In a helicopter's swashplate this part tilts on a ball but doesn't spin, and the bearing of the spinning half sits on it. Take heights from the ball's centre.

Inside go two ball seats, 124 mm in outside diameter, which together fill the height from −14 to +14 mm. The ball is 104 mm across and must stay free above them. Outside sits a thin bearing with a 150 mm bore, 13 mm wide, its lower face at −14. From below, an armed plate lies against seats and bearing at −14; it has six holes for M6 screws on a 137 mm circle. Above the bearing a spinning plate with a 170 mm bore surrounds the part, up to +21.

Three actuators push or pull the armed plate with up to 6.6 kN in all. A helicopter has two swashplates, so 60 a year.

Every working face is round about one axis, so the part is turned from 7075 tube. That alloy is light and strong enough for threads in a thin wall.

The ring has one shoulder inside and one outside, both facing down. The inner one is a lip 4 mm thick with a 108 mm bore: it stops the seats at +14 and still clears the ball. The outer one steps from 150 to 156 mm at −1 and stops the bearing's inner ring. The armed plate then clamps seats and bearing together from below, with no further retainers. At 156 mm the ring clears the spinning plate by 7 mm all round.

On a downward pull the outer shoulder carries 6.6 kN at under 5 MPa, and each of the six screws takes 1.1 kN. Their M6 threads are 14 mm deep and sit in the middle of a 13 mm wall, with 3.5 mm of metal on either side.

CAD program (OpenSCAD, mm):

```openscad
// Fixed ring.

$fn = 96;

PITCH = 1;  // M6
SEAT_D = 124;
SEAT_H = 14;
SWASH_BEARING = [150, 176, 13];
RACE_TOP = SWASH_BEARING[2] - SEAT_H;
FIXED_PCD = 137;
FIXED_D = 156;
LIP_D = 108;
TOP = SEAT_H + 4;
EDGE = 0.5;
TOP_EDGE = 1;
eps = 0.01;

// A bolt circle.
module ring(pcd, count, start = 0)
    for (k = [0 : count - 1])
        rotate([0, 0, start + 360 * k / count])
            translate([pcd / 2, 0, 0])
                children();

// A hole going up from z = 0.
module hole(d, depth)
    translate([0, 0, -eps])
        cylinder(d = d, h = depth + eps);

// A blind thread, drilled two pitches deeper.
module tapped(d, depth) {
    hole(d, depth);
    hole(d - PITCH, depth + 2 * PITCH);
}

// The sketch that the ring is revolved from.
module half_section()
    polygon([
        // outside
        [SWASH_BEARING[0] / 2 - EDGE, -SEAT_H],
        [SWASH_BEARING[0] / 2, -SEAT_H + EDGE],
        [SWASH_BEARING[0] / 2, RACE_TOP],
        [FIXED_D / 2, RACE_TOP],
        [FIXED_D / 2, TOP - TOP_EDGE],
        [FIXED_D / 2 - TOP_EDGE, TOP],
        // inside
        [LIP_D / 2, TOP],
        [LIP_D / 2, SEAT_H],
        [SEAT_D / 2, SEAT_H],
        [SEAT_D / 2, -SEAT_H + EDGE],
        [SEAT_D / 2 + EDGE, -SEAT_H]
    ]);

module fixed_ring()
    difference() {
        rotate_extrude($fn = 360)
            half_section();
        translate([0, 0, -SEAT_H])
            ring(FIXED_PCD, 6, 30)
                tapped(6, 14);
    }

fixed_ring();
```
